Our indoor robot drives on two wheels that show below its skirt. Please design the guard that keeps shoes, mop strings and fingers away from one of them.

Measure from the wheel's centre, at the middle of its tread. The tyre is 140 mm across and 44 wide. It moves 12 mm up and 11 down, and up to 2 fore and aft. The steel chassis plate above has its underside 30 above the centre and its outer edge 35 outboard. The plate's wheel opening reaches 72 to front and rear, and 26.5 outboard. The skirt's inner face is 36.5 outboard.

The wheel's arm comes in from the inboard side, 35 to 65 from the centre, and the wheel must come out downward. Stay at least 30 above the floor, which is 70 below the centre. The floor is mopped with disinfectant. We need 600 a year, left and right.

The arm needs the inboard side open and the wheel needs the bottom open, so the guard is a three-sided channel round front, outside and rear. One strip of 2 mm S235, laser cut and bent twice, makes it. It welds to the underside of the steel chassis and is coated with it.

It is 198 mm long and 62 high, which puts its lower edge 38 above the floor. The outer wall's inside face stands 9 clear of the tyre. Its outside face keeps 3.5 from the skirt and lies 2 inside the plate's edge, which leaves a ledge for the weld.

The end walls are 56 deep over the outside. They reach 1 past the tyre's inboard face and stop 12 short of the arm. The guard is centred on the wheel, and at level ride the gaps to the tyre are 27 in front and behind, so the small fore-and-aft movement is covered. The channel is symmetrical, so the same piece turned round fits the other side.

Fingers set the length. They pass under the guard's edge, and when the robot drives forward the rear of the tyre rises and draws them in. A guard 170 long, centred 7 ahead of the wheel's centre, would lead them into a gap that narrows from 14 at the edge to 6. This one narrows from 35 to 27 at both ends, and leaves 25 after the fore-and-aft movement, the least that does not crush a finger (ISO 13854).

The plate's wheel opening has to match. Its edge above the guard lies only 9 from the tyre and would still trap the finger, so the chassis designer is asked to lengthen the opening from 72 to 97 to front and rear, flush with the inside of the end walls. The guard is not safe for fingers without that. Beside the tyre a trap stays even then: the outer wall is 9 away and the plate's edge above it only 4.5, and the skirt, 14.5 from the tyre, leaves no room for 25. The foot of the tyre stays open to fingers and mop strings, as it would with the edge at the 30 allowed. Only a soft brush down to the floor would screen both, and the limit of 30 would have to allow that.

The part in build123d (millimetres):

```python
"""Wheel guard. x points outboard and z up. The origin lies on the outer wall's outside face, halfway along its lower edge:
33 outboard of the wheel's centre and 32 below it. CHASSIS_Z and GUARD_Z are heights above the floor."""

from build123d import *

GAUGE = 2  # sheet thickness
CHASSIS_Z = 100
GUARD_Z = 38
GUARD = (56, 198)  # depth and length, which leaves a finger 25 at both ends of the tyre


def folded(plane, points, thick, radius=None):
    """Section of a folded strip. The points are the corners of one face, and the metal lies to their left."""
    radius, corners = radius or thick, [Vector(*p) for p in points]
    normals = [Vector(a.Y - b.Y, b.X - a.X).normalized() for a, b in zip(corners, corners[1:])]
    pairs = list(zip([normals[0], *normals], [*normals, normals[-1]]))
    backs = [p + (m + n) * (thick / (1 + m.dot(n))) for p, (m, n) in zip(corners, pairs)]
    with BuildSketch(plane) as section:
        with BuildLine():
            Polyline(*corners, *reversed(backs), close=True)
        make_face()
        for corner, back, (m, n) in list(zip(corners, backs, pairs))[1:-1]:
            outer, inner = (corner, back) if m.cross(n).Z > 0 else (back, corner)
            fillet(section.vertices().sort_by_distance(inner)[0], radius)
            fillet(section.vertices().sort_by_distance(outer)[0], radius + thick)
    return section.sketch


depth, length = GUARD
with BuildPart() as guard:
    extrude(folded(Plane.XY, [(-depth, -length / 2), (0, -length / 2), (0, length / 2), (-depth, length / 2)], GAUGE), amount=CHASSIS_Z - GUARD_Z, dir=(0, 0, 1))

result = guard.part
```
